Two of these wheels share the input of a drilling head's gearbox, one on each intermediate shaft.

- Driving gear: 28 teeth, module 0.7, 20° pressure angle, 10 mm wide, axis 21 mm away.
- Shaft: 5.99 mm diameter, with a 2 mm wide key whose top stands 3.8 mm from the axis.
- Held endwise between a clip and a spacer, with 10.2 mm between them.
- Torque on the shaft 1.25 N m, at up to 2,100 rpm, always in one direction while cutting.
- Room: the case wall is 15 mm from the shaft's axis.
- Runs in grease; has to last 2,000 hours of cutting.
- It must come off the shaft for service.
- 240 a year.

From the centre distance, 21 = 0.35 × (28 + z), the wheel needs 32 teeth. It is then 23.8 mm over the tips and clears the case wall by about 3 mm.

The tooth force is 1.25 N m / 11.2 mm = 112 N. Over a 10 mm face that is about 46 MPa at the root, so strength is easy. Two thousand hours of sliding contact call for hard flanks, hence case-hardened 16MnCr5.

The shape is a plain disc, 10 mm thick. It fills the space between clip and spacer with 0.2 mm of play, so a hub has no room and no purpose. A flat blank is also simple to turn and hob.

The 6 mm bore slides on the shaft, and a broached keyway carries the torque. Its floor is 4 mm from the axis, 0.2 mm above the key, so the key drives by its sides and does not push the wheel off centre. Both bore mouths are chamfered 0.3 mm. Each tooth is thinned by 0.05 mm for backlash.

The part in build123d (millimetres):

```python
"""Layshaft gear."""

from math import acos, cos, degrees, pi, radians, sin, tan
from build123d import *

MOUTH = 0.3  # lead-in of small holes and shaft ends
MODULE = 0.7
WHEEL_TEETH = 32
BACKLASH = 0.05  # off each gear's teeth
FACE1 = 10
JOURNAL_D = 6
KEY_W = 2
KEYWAY_TO = 4


def polar(radius, angle):
    return radius * cos(radians(angle)), radius * sin(radians(angle))


def turned(points):
    """The half section of a round piece, from (diameter, z) corners."""
    with BuildSketch(Plane.XZ) as section:
        Polygon(*[(d / 2, z) for d, z in points], align=None)
    return section.sketch


def stepped(*corners):
    """A through hole or seat from its (diameter, z) corners."""
    with BuildPart(mode=Mode.PRIVATE) as hole:
        revolve(turned([(0, corners[0][1]), *corners, (0, corners[-1][1])]), Axis.Z)
    return hole.part


def lead_in(d, z, way, size=MOUTH):
    """The two corners of a hole's chamfered mouth at z, running in along way."""
    return [(d + 2 * size, z), (d, z + way * size)]


def gear_outline(teeth, shift=0, thinner=BACKLASH, tip_d=None, crown_d=None):
    """Involute teeth of 20 degrees with round roots, the first tooth on +X. Stub teeth end at tip_d, and may be rounded over to crown_d."""
    pitch = MODULE * teeth / 2
    base, middle = pitch * cos(radians(20)), pitch + shift * MODULE
    tip, root = tip_d / 2 if tip_d else middle + MODULE, middle - 1.25 * MODULE
    thickness = MODULE * (pi / 2 + 2 * shift * tan(radians(20))) - thinner
    involute = lambda r: tan(acos(base / r)) - acos(base / r)
    half = lambda r: degrees(thickness / (2 * pitch) + involute(pitch) - involute(r))
    step = 360 / teeth
    with BuildSketch() as outline:
        with BuildLine():
            for k in range(teeth):
                at = k * step
                for side in (-1, 1):
                    ThreePointArc(*[polar(r, at + side * half(r)) for r in (base, middle, tip)])
                ThreePointArc(polar(tip, at - half(tip)), polar(crown_d / 2 if crown_d else tip, at), polar(tip, at + half(tip)))
                ThreePointArc(polar(base, at + half(base)), polar(root, at + step / 2), polar(base, at + step - half(base)))
        make_face()
    return outline.sketch


def keyed_bore(height):
    with BuildPart(mode=Mode.PRIVATE) as bore:
        add(stepped(*lead_in(JOURNAL_D, 0, 1), *lead_in(JOURNAL_D, height, -1)[::-1]))
        Box(KEYWAY_TO, KEY_W, height, align=(Align.MIN, Align.CENTER, Align.MIN))
    return bore.part


with BuildPart() as gear:
    extrude(gear_outline(WHEEL_TEETH), FACE1, dir=(0, 0, 1))
    add(keyed_bore(FACE1), mode=Mode.SUBTRACT)

result = gear.part
```
